A toothed belt must turn a spindle at 2500 rpm, with up to 17.2 N m, although the spindle slides 40 mm lengthwise between jobs; 80 of these couplings are needed a year. Measured outward from the inner face of the first bearing, two 6008 bearings (bore 40 mm) lie at 0 to 15 and 35 to 50 mm, a belt pulley of 40 mm bore with a 12 mm keyway at 70 to 104, and a collar on the spindle lands at 113 with up to 660 N to end the inward stroke. The spindle has six splines, 5 mm wide on 18 mm root and 22 mm tip, which reach from -46 to 110 mm when it is in and from -6 to 150 when it is out; inward of the bearings the housing's bore is 56 mm.

The pulley stays in place while the spindle slides, so the torque has to pass through a sliding joint inside the bearings.

- Splines: they run from -6 to 44 mm, the stretch that the spindle's splines fill at both ends of the stroke. 17.2 N m at 10 mm radius is 1720 N on about 6 × 1.9 × 50 = 570 mm², or 3 MPa, low enough to slide under grease.
- Beyond them the bore widens to 24 mm. The spindle passes freely and the broach has only 50 mm to cut.
- Outside: one 40 mm diameter carries bearings, spacers and pulley. They are clamped between a 46 mm flange, which clears the housing's bore by 5 mm, and a nut on an M40 × 1.5 thread at the other end.
- Keyway: 5 mm deep, it leaves 3 mm of wall over the bore.
- Stop: the end face lies at 113 mm and takes the collar.

It is turned from 42CrMo4, milled and broached. Nitriding hardens it against sliding wear, and grinding finishes it.

The part in build123d (millimetres):

```python
"""Drive sleeve.

z = 0 is its flanged end, 6 mm inward of the first bearing's inner face; z points outward.
The constants ending in _AT are stations along the same axis, on which that bearing face lies at 418.
"""

from build123d import *

SPLINE = (6, 18, 22, 5)
SLEEVE_AT = 412
SLEEVE_L = 119
SLEEVE_D = 40
SLEEVE_BEARINGS_AT = (418, 453)
SLEEVE_SPLINE_L = 50
PULLEY_AT = 488
PULLEY_L = 34
ADD, CUT = Mode.ADD, Mode.SUBTRACT
X, Y, Z = Vector(1, 0, 0), Vector(0, 1, 0), Vector(0, 0, 1)
ORIGIN = [(0, 0, 0)]


def aim(at, way, across=None):
    """A place whose z points along way."""
    return Plane(origin=at, z_dir=way, x_dir=across or (Y if abs(Vector(way).X) > 0.9 else X - Vector(way) * Vector(way).X)).location


def boss(d, length, places=ORIGIN, way=Z, mode=ADD):
    with Locations(*[aim(p, way) for p in places]):
        Cylinder(d / 2, length, align=(Align.CENTER, Align.CENTER, Align.MIN), mode=mode)


def drill(d, depth, places=ORIGIN, way=Z):
    boss(d, depth, places, way, CUT)


def outline(corners):
    """A sketch through corners (u, v) or (u, v, radius)."""
    points = [c[:2] for c in corners]
    turn = sum(a[0] * b[1] - b[0] * a[1] for a, b in zip(points, points[1:] + points[:1]))
    with BuildSketch(mode=Mode.PRIVATE) as shape:
        Polygon(*(points if turn > 0 else points[::-1]), align=None)
        for u, v, radius in (c for c in corners if len(c) > 2):
            fillet(shape.vertices().sort_by_distance((u, v, 0))[0], radius)
    return shape.sketch


def slot(length, width, at=(0, 0), angle=0):
    with BuildSketch(mode=Mode.PRIVATE) as shape:
        with Locations(at):
            SlotOverall(length, width, rotation=angle)
    return shape.sketch


def prism(sketch, start, end, plane=Plane.XY, mode=ADD):
    extrude(plane.offset(start) * sketch, amount=end - start, dir=plane.z_dir, mode=mode)


def turned(corners, mode=ADD):
    """A section through corners (diameter, z), revolved about z."""
    revolve(Plane.XZ * outline([(c[0] / 2, *c[1:]) for c in corners]), Axis.Z, mode=mode)


def shaft(steps, start=0, edge=0.5):
    """Diameters along z, each (diameter, where it ends), chamfered at both ends."""
    corners, z = [(0, start), (steps[0][0] - 2 * edge, start)], start + edge
    for d, end in steps:
        corners, z = corners + [(d, z), (d, end)], end
    turned(corners[:-1] + [(d, z - edge), (d - 2 * edge, z), (0, z)])


def keyseat(width, length, floor, z, way):
    prism(slot(length, width), floor, floor + 20, Plane((0, 0, z), x_dir=Z, z_dir=way), CUT)


def spline_section():
    count, root, tip, width = SPLINE
    with BuildSketch(mode=Mode.PRIVATE) as section:
        with PolarLocations(tip / 4, count):
            Rectangle(tip, width)
        Circle(tip / 2, mode=Mode.INTERSECT)
        Circle(root / 2)
    return section.sketch


with BuildPart() as sleeve:
    shaft([(46, SLEEVE_BEARINGS_AT[0] - SLEEVE_AT), (SLEEVE_D, SLEEVE_L)])  # M40 x 1.5 at the end
    prism(spline_section(), 0, SLEEVE_SPLINE_L, mode=CUT)
    drill(SPLINE[2] + 2, SLEEVE_L, [(0, 0, SLEEVE_SPLINE_L)])
    keyseat(12, 28, SLEEVE_D / 2 - 5, PULLEY_AT + PULLEY_L / 2 - SLEEVE_AT, Y)  # DIN 6885

result = sleeve.part
```
